Lower housing of a toy's power module; 30,000 a year. Datum: output axis; x forward, y sideways, z up.
- A frame with gears and two motors drops in from above. Cans: 20.1 mm high, 15.1 wide, axes at y ±8, z 0, from x -25.4 to -50.4. Gears reach 10.2 mm round the datum. The frame's two pin plates, 3.8 mm wide, stand at x -13.3, out to y ±14.5 and down to z -1.9.
- 7.0 mm output journals turn in both flanks at x 0, z 0.
- Behind: a cell, 32 x 20 x 10, on 1 mm tape; above it a board, 45.7 x 21 x 1.2, top face at z 12. Its USB socket faces -y at x -87; the flared mouth needs a notch in the rim, 8.6 wide and 0.8 deep.
- A lid closes it at z 12, with four 2.2 mm screws from below.
- Snap pins enter each flank at x ±8, z 8. Their lips spring open inside y ±13.
- Outside gears turn at y ±20.1.
- Each output gives up to 0.112 N m (0.19 at the crank that it drives) through its outside gear, whose 20° teeth mesh 6 mm below the datum.
- The set's 4.9 mm holes, at 8 mm pitch, should continue on the outside.
- Only a tool may open it.

Gears, motors, cell and board drop in from above, so the case is an open tub, 39.8 mm wide at gears and motors to clear the outside gears by 0.2 mm a side. Behind the motors it narrows to 23.8, enough for cell and board. Walls are 1.2 mm, and the belly is round under the output gears.

The flanks beside the gears are 6.9 mm deep, from y 13.0 to 19.9, so a pin's lip opens just behind them; slots in their inner faces let the frame's pin plates down. An output's 0.112 N m at 6 mm is 18.7 N along x on its outside gear's teeth, 14 mm below two pins 16 mm apart: 16 N up or down and 9 N along on each. The teeth also lift the gear with 7 N, so a pin carries up to 22 N, which is under 1 N/mm² in its hole. Reliefs from below core these blocks.

Ribs cradle the motors, and a notch takes each rear bearing. Two bosses with pegs carry and locate the board. Screws sink in from below, out of reach of fingers. Two wings and the nose carry more holes of the grid, with a shut wall between nose and cell.

ABS, injection moulded, parted at the seam, and round the wings at z 0; slides form the holes in flanks and nose, and the cross holes in the wings' outer edges.

The part in build123d (millimetres):

```python
"""Case."""

import math
from collections import namedtuple
from functools import cache
from build123d import *

PITCH = 8
THICK = 7.8  # along a hole
WIDE = 7.6  # across the set's beams; the lug under the nose is 0.2 narrower
DRAFT = 0.6
HOLE = 4.9
RECESS, RECESS_DEEP, RECESS_LEAD, SHOULDER = 6.2, 0.9, 20, 0.2  # takes a pin's collar or lip; its wall and its chamfered shoulder lead the pin in
CROSS, CROSS_ARM = 4.74, 1.9  # a cross hole grips the axle's tips
LEAD = 0.3  # chamfer on what is pushed together
WALL = 1.2
HALF, RADIUS = THICK / 2, WIDE / 2
SEAT = HALF - RECESS_DEEP  # from the middle of a hole to the shoulder that a lip catches
CASE_FRONT, CASE_STEP, CASE_TAIL, CASE_NOSE = 12, -52, -100, -108
CASE_NARROW, CASE_WIDE = 11.9, 19.9  # half widths
CASE_FLOOR = -12
SEAM = 12
WING = (-96, -64)
SOCKET, SOCKET_PLAY = 7, 0.2
FLANK_HOLES = [(-16, -8), (-8, 0), (8, 0), (-8, 8), (0, 8), (8, 8)]
FLANK_INNER = CASE_WIDE - HALF - SEAT
SCREW = 2.2
SCREW_HEAD = 4.2
SCREW_SEAT = 7.5
BOSS = 6.6
BOARD_SCREWS = [(-94.4, 0), (-55, 0)]
CASE_SCREWS = [(-21.8, 16.2), (-21.8, -16.2)]
BOARD_THICK = 1.2
BOARD_PEG = 1.5
BOARD_PEG_OFF = -3.9
PLAY = 0.1  # on each side of what is located in the case
USB_AT, BUTTON_AT, LAMP_AT = -87, -87, -80
Teeth = namedtuple("Teeth", "module count shift")
LAST_PINION, LAST_WHEEL = Teeth(0.7, 10, 0.4), Teeth(0.7, 28, -0.4)
LOW_PIN = (-LAST_WHEEL.module * (LAST_PINION.count + LAST_WHEEL.count) / 2, 0)
WEB = 0.8
PLATE_AT = 12.3
PLATE_OUT = 14.5
PLATE_WIDE = 3.8
MOTOR_D = 20.1
MOTOR_FLATS = 15.1
MOTOR_LONG = 25
MOTOR_BOSS = 6.1
MOTOR_TAIL = 1.5
MOTOR_AT = (-25.4, 8)
MOTOR_RIBS = (-29, -42)
X = Vector(1, 0, 0)
Y = Vector(0, 1, 0)
ALONG_Y = Plane(origin=(0, 0, 0), x_dir=X, z_dir=Y).location


def drafted(depth):
    return depth * math.tan(math.radians(DRAFT))


def mirrored(half):
    """A whole outline from the corners on one side of the x axis."""
    return [*half, *[(x, -y) for x, y in reversed(half)]]


def facing(at, way):
    return Plane(origin=at, z_dir=way).location


@cache
def pin_hole(both_ends=True):
    """Round hole along z. With both_ends it has two recesses and two core pins; else one of each, at +z."""
    mouth = RECESS / 2 - (RECESS_DEEP - SHOULDER) * math.tan(math.radians(RECESS_LEAD))
    upper = [(HOLE / 2 + drafted(SEAT), SEAT), (mouth, SEAT + SHOULDER), (RECESS / 2, HALF), (RECESS / 2, HALF + 0.1), (0, HALF + 0.1)]
    lower = [*[(r, -z) for r, z in reversed(upper)], (HOLE / 2, 0)] if both_ends else [(0, -HALF - 0.1), (HOLE / 2 - drafted(HALF + 0.1), -HALF - 0.1)]
    with BuildPart() as hole:
        with BuildSketch(Plane.XZ):
            Polygon(*lower, *upper, align=None)
        revolve(axis=Axis.Z)
    return hole.part


@cache
def cross(tips, arm):
    with BuildSketch() as section:
        Rectangle(2 * tips, arm)
        Rectangle(arm, 2 * tips)
        Circle(tips / 2, mode=Mode.INTERSECT)
    return section.sketch


@cache
def cross_socket(deep):
    """Blind cross hole that opens toward +z from z = 0."""
    with BuildPart() as hole:
        extrude(cross(CROSS - 0.02, CROSS_ARM - drafted(deep) / 2), deep, taper=-DRAFT)
    return hole.part


def block(x0, x1, y0, y1, z0, z1):
    """A box that narrows from z0 toward z1."""
    with BuildPart() as box:
        with BuildSketch(Plane.XY.offset(z0)):
            with Locations(((x0 + x1) / 2, (y0 + y1) / 2)):
                Rectangle(abs(x1 - x0), abs(y1 - y0))
        extrude(amount=z1 - z0, taper=DRAFT)
    return box.part


def post(at, d, z0, z1):
    """A round boss or core pin that narrows from z0 toward z1."""
    with BuildPart() as cone:
        with BuildSketch(Plane.XY.offset(z0)):
            with Locations(at):
                Circle(d / 2)
        extrude(amount=z1 - z0, taper=DRAFT)
    return cone.part


def peg(at, d, z0, z1):
    """A straight round peg or bore from z0, with a lead-in at z1."""
    back = math.copysign(LEAD, z0 - z1)
    with BuildPart() as shape:
        with BuildSketch(Plane.XZ):
            Polygon((0, z0), (d / 2, z0), (d / 2, z1 + back), (d / 2 - LEAD, z1), (0, z1), align=None)
        revolve(axis=Axis.Z)
    return Pos(at) * shape.part


NOSE = CASE_NOSE + PITCH / 2
NOSE_HOLES = [(0, 0), (-PITCH, PITCH), (0, PITCH), (PITCH, PITCH)]
WING_HOLES = [(x, side * 3 * PITCH) for x in range(WING[0] + PITCH, WING[1], PITCH) for side in (1, -1)]
BLIND_HOLES = [(-48, 0), (-32, -PITCH)]  # the motors lie close behind these two, so they are too shallow for a pin
FLANK_DIMPLES = [(-PITCH / 2, PITCH / 2), (PITCH / 2, PITCH / 2)]
PAD_INNER = 15.9
RELIEFS = [(CASE_STEP - 1, -44, PAD_INNER + 1), (-28, -20.6, PAD_INNER + 1), (-12, -5, 14.1)]  # in the flanks' lower edge, from x to x and in to y; shallow beside the motors
RELIEF_TOP = -4.2
FLANK_SEAM, NOSE_SEAM = -12, CASE_NOSE + 2.2  # upright seams, as fine grooves
ROOM_REAR = MOTOR_AT[0] - MOTOR_LONG - 0.3
LIP_WELL = (NOSE + SEAT, NOSE + SEAT + 2)  # the pins in the nose end here
ROOM_TAIL = LIP_WELL[1] + WALL  # a shut wall keeps what is pushed into the nose off cell and board
KEY_WELL = (-18.2, -12.2, 15.7, 18.7)  # takes a key of the lid
BOARD_PEGS = [(x, y + BOARD_PEG_OFF) for x, y in BOARD_SCREWS]


def plan(inset, tail, step):
    """Corners of the case's outline at the seam, or of the room inside it."""
    return mirrored([(CASE_FRONT - 0.1 - inset, CASE_WIDE - inset), (step, CASE_WIDE - inset), (step, CASE_NARROW - inset), (tail, CASE_NARROW - inset)])


def belly(inset):
    """The side view of the lower case: round under the output."""
    r = -CASE_FLOOR - inset
    with BuildPart() as body:
        with BuildSketch(Plane.XZ):
            with BuildLine():
                RadiusArc((0, -r), (r, 0), -r)
                Polyline((r, 0), (r, 2 * SEAM), (2 * CASE_NOSE, 2 * SEAM), (2 * CASE_NOSE, -r), (0, -r))
            make_face()
        extrude(amount=2 * CASE_WIDE, both=True)
    return body.part


def motor_room(x0, x1):
    """What the two motor cans need, from x0 to x1."""
    with BuildPart() as room:
        with BuildSketch(Plane.YZ.offset(x0)):
            with GridLocations(2 * MOTOR_AT[1], 0, 2, 1):
                Circle(MOTOR_D / 2 + 0.05)
            Rectangle(2 * MOTOR_AT[1] + MOTOR_FLATS, 2 * MOTOR_D, mode=Mode.INTERSECT)
        extrude(amount=x1 - x0)
    return room.part


def case_room():
    """The inside of the lower case, less all that stands in it."""
    floor, flats, shelf = CASE_FLOOR + WALL, MOTOR_AT[1] + MOTOR_FLATS / 2, SEAM - BOARD_THICK
    opening = drafted(SEAM + PLATE_WIDE / 2) + PLAY
    plate = (LOW_PIN[0] - PLATE_WIDE / 2 - opening, LOW_PIN[0] + PLATE_WIDE / 2 + opening)
    bearing = MOTOR_AT[1] + MOTOR_BOSS / 2 + PLAY + drafted(SEAM)
    with BuildPart() as room:
        with BuildSketch(Plane.XY.offset(SEAM)):
            Polygon(*plan(WALL, ROOM_TAIL, ROOM_REAR), align=None)
        extrude(amount=floor - SEAM, taper=DRAFT)
        add(belly(WALL), mode=Mode.INTERSECT)
        for side in (1, -1):
            add(block(MOTOR_AT[0] + 0.3, CASE_FRONT, side * (FLANK_INNER - drafted(SEAM - floor)), side * (CASE_WIDE + 1), floor, SEAM), mode=Mode.SUBTRACT)
            add(block(*plate, side * (PLATE_AT - 1), side * (PLATE_OUT + opening), SEAM, -PLATE_WIDE / 2))
            add(block(ROOM_REAR - MOTOR_TAIL, ROOM_REAR + 1, side * MOTOR_AT[1], side * bearing, SEAM, -MOTOR_BOSS / 2))  # the motor's rear bearing goes down this notch
            add(block(ROOM_REAR - 1, MOTOR_AT[0] + 1, side * PAD_INNER, side * (CASE_WIDE + 1), floor, RELIEF_TOP + WALL), mode=Mode.SUBTRACT)
            x, z = BLIND_HOLES[0]
            add(block(x - HALF, MOTOR_RIBS[1], side * (PAD_INNER + 0.1), side * (CASE_WIDE + 1), floor, z + HALF), mode=Mode.SUBTRACT)
            jaw = block(-3, 2, side * (WEB + PLAY), side * (WEB + PLAY + WALL), floor - 1, floor + 3)  # the two guide the gear frame's foot
            add(jaw.chamfer(LEAD, None, jaw.edges().group_by(Axis.Z)[-1]), mode=Mode.SUBTRACT)
        for x in MOTOR_RIBS:
            rib = block(x - 0.7, x + 0.7, -CASE_WIDE, CASE_WIDE, floor, 4) - motor_room(x - 1, x + 1) - block(x - 2, x + 2, -flats - 0.2, flats + 0.2, 5, -6.5)
            add(rib, mode=Mode.SUBTRACT)
        for (x, y), at in zip(BOARD_SCREWS, BOARD_PEGS):
            ears = block(x - 1.2, x + 1.2, y + BOARD_PEG_OFF - WALL, y - BOARD_PEG_OFF + WALL, floor, shelf)
            add([post((x, y), BOSS + drafted(SEAM - floor), floor, shelf), ears, peg(at, BOARD_PEG, shelf, SEAM + 2 * LEAD)], mode=Mode.SUBTRACT)
        add(block(ROOM_TAIL - 1, BOARD_SCREWS[0][0], -BOSS / 2 + 0.5, BOSS / 2 - 0.5, floor, shelf), mode=Mode.SUBTRACT)  # ties the rear boss to the wall
    return room.part


@cache
def wings():
    """The two flat mounting lugs beside the cell, as one solid bar."""
    with BuildPart() as bar:
        with BuildSketch(Plane.XZ):
            SlotCenterPoint((sum(WING) / 2, 0), (WING[1], 0), THICK + 0.3)
        extrude(amount=3 * PITCH + HALF, both=True, taper=DRAFT)
    return bar.part


def nose_lug():
    """The round lug under the nose."""
    with BuildPart() as lug:
        with BuildSketch(Plane.XZ):
            with BuildLine():
                r = RADIUS - 0.1
                Polyline((NOSE - r, -PITCH), (NOSE - r - drafted(HALF), -HALF), (NOSE + r + drafted(HALF), -HALF), (NOSE + r, -PITCH))
                ThreePointArc((NOSE + r, -PITCH), (NOSE, -PITCH - r), (NOSE - r, -PITCH))
            make_face()
        extrude(amount=PITCH, both=True)
        add(block(CASE_NOSE - 1, CASE_TAIL + 1, -HALF, HALF, -HALF, CASE_FLOOR), mode=Mode.INTERSECT)
    return lug.part


def usb_notch():
    """In the case's rim, under the socket's flared mouth."""
    x, side, wide, _ = WINDOWS[0]
    return block(x - wide / 2, x + wide / 2, side * 10, side * 13, SEAM, SEAM - 0.8)


WINDOWS = [(USB_AT, -1, 8.6, 3.4), (BUTTON_AT, 1, 4.4, 7.6), (LAMP_AT, 1, 1.6, 1.6)]  # x, side, width, height

with BuildPart() as piece:
    with BuildSketch(Plane.XY.offset(SEAM)):
        Polygon(*plan(0, CASE_NOSE + 0.1, CASE_STEP), align=None)
    extrude(amount=CASE_FLOOR - SEAM, taper=DRAFT)
    add(belly(0), mode=Mode.INTERSECT)
    add(block(CASE_NOSE - 2, LIP_WELL[1] + 0.2, -2 * PITCH, 2 * PITCH, CASE_FLOOR, -HALF), mode=Mode.SUBTRACT)
    over_wings = CASE_NARROW + drafted(SEAM)  # here the wall leans the other way, so that the core can form the wings' tops
    add([nose_lug(), wings(), block(WING[0] - HALF, WING[1] + HALF, -over_wings, over_wings, 0, SEAM)])
    add([case_room(), usb_notch(), block(*LIP_WELL, WALL - CASE_NARROW, CASE_NARROW - WALL, SEAM, 1.1 - HALF)], mode=Mode.SUBTRACT)
    add([peg(at, BOARD_PEG, SEAM - BOARD_THICK, SEAM + 2 * LEAD) for at in BOARD_PEGS])
    for side in (1, -1):
        out = side * Y
        add([facing((x, side * 2 * PITCH, z), out) * pin_hole(False) for x, z in FLANK_HOLES], mode=Mode.SUBTRACT)
        add(facing((0, 0, 0), out) * post((0, 0), SOCKET + SOCKET_PLAY + 2 * drafted(THICK), CASE_WIDE, PLATE_AT), mode=Mode.SUBTRACT)
        add([facing((x, side * 2 * PITCH, z), out) * split(pin_hole(False), Plane.XY.offset(1.1), mode=Mode.PRIVATE) for x, z in BLIND_HOLES], mode=Mode.SUBTRACT)
        add([facing((x, 0, z), out) * post((0, 0), 2.8, CASE_WIDE, FLANK_INNER + WALL) for x, z in FLANK_DIMPLES], mode=Mode.SUBTRACT)
        add([block(x0, x1, side * y, side * (CASE_WIDE + 1), CASE_FLOOR, RELIEF_TOP) for x0, x1, y in RELIEFS], mode=Mode.SUBTRACT)
        add([block(x0, x1, side * 14.1, side * 18.5, CASE_FLOOR, top) for x0, x1, top in ((-3.8, 3.8, -5), (5, 9, RELIEF_TOP))], mode=Mode.SUBTRACT)
        add([block(x - 0.4, x + 0.4, side * (y - 0.4), side * (y + 1), RELIEF_TOP - 0.1, SEAM) for x, y in ((FLANK_SEAM, CASE_WIDE), (NOSE_SEAM, CASE_NARROW))], mode=Mode.SUBTRACT)
        add(block(*KEY_WELL[:2], side * KEY_WELL[2], side * KEY_WELL[3], SEAM, RELIEF_TOP), mode=Mode.SUBTRACT)
        add([Pos(x, 0) * Rot(-90 * side, 0, 0) * Pos(0, 0, CASE_NARROW + 0.2) * cross_socket(2 * PITCH - 0.1) for x in WING], mode=Mode.SUBTRACT)
        add(block(WING[0] + 4.4, WING[1] - 4.4, side * 13, side * 20, -HALF - 0.2, HALF - WALL), mode=Mode.SUBTRACT)
        add(block(CASE_NOSE + 1.5, LIP_WELL[0] - 1.4, side * 4.2, side * 10.2, -HALF - 0.1, 4), mode=Mode.SUBTRACT)
    add([Pos(at) * pin_hole() for at in WING_HOLES] + [Pos(NOSE, 0, -PITCH) * ALONG_Y * pin_hole()], mode=Mode.SUBTRACT)
    add([facing((NOSE, y, z), -X) * pin_hole(False) for y, z in NOSE_HOLES], mode=Mode.SUBTRACT)
    for at in CASE_SCREWS + BOARD_SCREWS:
        add([post(at, SCREW_HEAD + 0.65, CASE_FLOOR, SCREW_SEAT), post(at, SCREW + 0.3, SCREW_SEAT, SEAM)], mode=Mode.SUBTRACT)

result = piece.part
```
